A tracked robot's frame and its swinging track arms are built from pairs of parallel plates. This part holds two plates apart and carries brackets between them. 32 are needed a year, all alike.

Datum: the part's long axis, with one plate face at 0.

- The plates' inner faces stand at 0 and 94 mm. Each plate is 5 mm thick and is held by one M8 × 20 screw on the axis.
- In the frame, brackets bear on two adjoining sides, 15 mm from the axis. They are held by M6 screws whose places along the part are settled at assembly.
- In a track arm, an M8 jack screw crosses the axis at 47 mm. It must be guided sideways, and its nut presses on the part's side with up to 500 N of belt tension.
- Room: 15.8 mm from the axis on the other sides.
- Dry, dusty, with shocks.

Brackets that find their place only at assembly call for slots, not drilled threads. I therefore saw the part from 30 × 30 mm T-slot profile with 8 mm slots, in 6063-T6. Its sides lie 15 mm from the axis, just where the brackets bear, so they need no machining.

The saw cut sets the 94 mm between the plates. The profile's core hole is tapped M8 at both ends, 22 mm deep. An M8 × 20 screw reaches 15 mm in after passing the 5 mm plate.

An 8.2 mm hole runs right through at mid-length. Together with the slot openings, which are just as wide, it guides the jack screw. The belt's 500 N at mid-span bends the part with 500 × 94 / 4 = 12 N m at most. Only some of the members take a jack screw, but I drill all of them, so that there is one part to make and none can be fitted in the wrong place.

The model, in FreeCAD:

```python
"""Cross member."""

import FreeCAD as App
import Part
from FreeCAD import Vector

CROSS = 30
CROSS_L = 94
SLOT_8 = (8.2, 2.2, 16.5, 9)
PROFILE_30 = (CROSS, SLOT_8, 6.75, (4.2, 23.2))
X = Vector(1, 0, 0)
Z = Vector(0, 0, 1)


def corners(size, middle=(0, 0)):
    return [(middle[0] + i * size[0] / 2, middle[1] + j * size[1] / 2) for i in (-1, 1) for j in (-1, 1)]


def drill(shape, d, depth, points, along=-Z):
    for p in points:
        shape = shape.cut(Part.makeCylinder(d / 2, depth, Vector(*p), along))
    return shape


def slot_profile(length, size, slot, core, corner_holes):
    """A square T-slot profile."""
    opening, lip, wide, deep = slot
    half = [(1, opening / 2), (-lip, opening / 2), (-lip, wide / 2), (-lip - 1.6, wide / 2), (-deep, wide / 2 - deep + lip + 1.6)]
    outline = half + [(x, -y) for x, y in half[::-1]]
    points = [Vector(size / 2 + x, y, 0) for x, y in outline]
    groove = Part.Face(Part.makePolygon(points + points[:1])).extrude(Z * length)

    bar = Part.makeBox(size, size, length, Vector(-size / 2, -size / 2, 0))
    upright = [e for e in bar.Edges if abs(e.CenterOfMass.z - length / 2) < 0.01]
    bar = bar.makeFillet(1.5, upright)
    for a in (0, 180, 90, -90):
        bar = bar.cut(groove.rotated(Vector(0, 0, 0), Z, a))
    bar = drill(bar, core, length, [(0, 0, 0)], Z)
    return drill(bar, corner_holes[0], length, [(x, y, 0) for x, y in corners((corner_holes[1],) * 2)], Z)


member = slot_profile(CROSS_L, *PROFILE_30)
member = drill(member, 8, 22, [(0, 0, 0)], Z)
member = drill(member, 8, 22, [(0, 0, CROSS_L)])
# guides a jack screw; all members are drilled alike
# runs from slot to slot, as the slot openings are as wide as the drill
member = drill(member, 8.2, 20, [(10, 0, CROSS_L / 2)], -X)

result = member.removeSplitter()
Part.show(result)
```
